- It leads a 1 mm nylon pull cord out of a sealed hull and holds the latex tube that encloses the cord.
- Datum: the rear face of a plastic post; distances run aft, or inward as minus.
- The post's hole is 5.2 mm across and 7.5 deep. It opens at -7 into a well, where the cord turns downward.
- Latex tube: 3 mm bore, 5 outside. It covers the first 9 mm behind the face and is bound with three turns of twine, centred at 4.5 and 1.8 wide.
- The tube pulls aft with up to about 15 N; the cord slides 8 mm at each jerk.
- Fresh water at 1 m depth, -30 °C.
- One in each product, 8,000 a year.

The cord rubs here at every jerk and the tube must stay tight, so the piece is turned from free-cutting brass, which neither rusts nor wears like a moulded edge. Bare brass won't do under the tube, though: its copper makes natural rubber perish, and the latex would in time crack and leak beneath the twine. So the piece is nickel-plated, about 8 µm thick, which adds less than 0.02 mm to the shank.

A 5 mm shank, 7.5 long, is bonded into the post with 0.09 mm a side once plated. The 2 mm bore gives the cord room to slide. At the inner end it flares to 3.4 mm, because the cord turns down into the well there and would saw on a sharp edge.

Outside, a 4.2 mm stem stretches the tube's 3 mm bore by 40%. A barb of 4.6 mm stands at 6.5 mm, behind the binding, so that the twine cannot slip off with the tube. The end tapers to 3.4 mm to start the latex, and still has 0.7 mm of wall. The bore's mouth there is rounded to 0.3 mm, which leaves 0.4 mm of flat: on a square edge the cord would saw whenever the line pulls at an angle. The corner where the inner flare meets the bore has the same rounding.

The part in build123d (millimetres):

```python
"""Nipple."""

from build123d import *

POST_X = 12
WELL_X = 19
NIPPLE_D = 5
BARB_R = 2.1
BARB_L = 9


def section(*points, plane=Plane.XZ):
    """A closed outline of straight lines."""
    with BuildSketch(plane) as outline:
        Polygon(*points, align=None)
    return outline.sketch


NIPPLE_SHANK, NIPPLE_BORE, NIPPLE_FLARE, NIPPLE_ROUND = WELL_X - POST_X + 0.5, 2, 0.7, 0.3  # the flare and the rounded ends of the bore spare the cord
NIPPLE_PROFILE = ((BARB_R - 0.4, BARB_L), (BARB_R + 0.2, BARB_L - 2.5), (BARB_R, BARB_L - 3.5), (BARB_R, 0), (NIPPLE_D / 2, 0),
                  (NIPPLE_D / 2, 0.4 - NIPPLE_SHANK), (NIPPLE_D / 2 - 0.4, -NIPPLE_SHANK))

with BuildPart() as nipple:
    revolve(section((NIPPLE_BORE / 2, BARB_L), *NIPPLE_PROFILE, (NIPPLE_BORE / 2 + NIPPLE_FLARE, -NIPPLE_SHANK), (NIPPLE_BORE / 2, NIPPLE_FLARE - NIPPLE_SHANK)), Axis.Z)
    fillet(nipple.edges().filter_by(GeomType.CIRCLE).group_by(SortBy.RADIUS)[0], NIPPLE_ROUND)  # both ends of the bore

# Sizes are before nickel plating, 0.008 thick, which keeps the brass off the latex
result = nipple.part
```
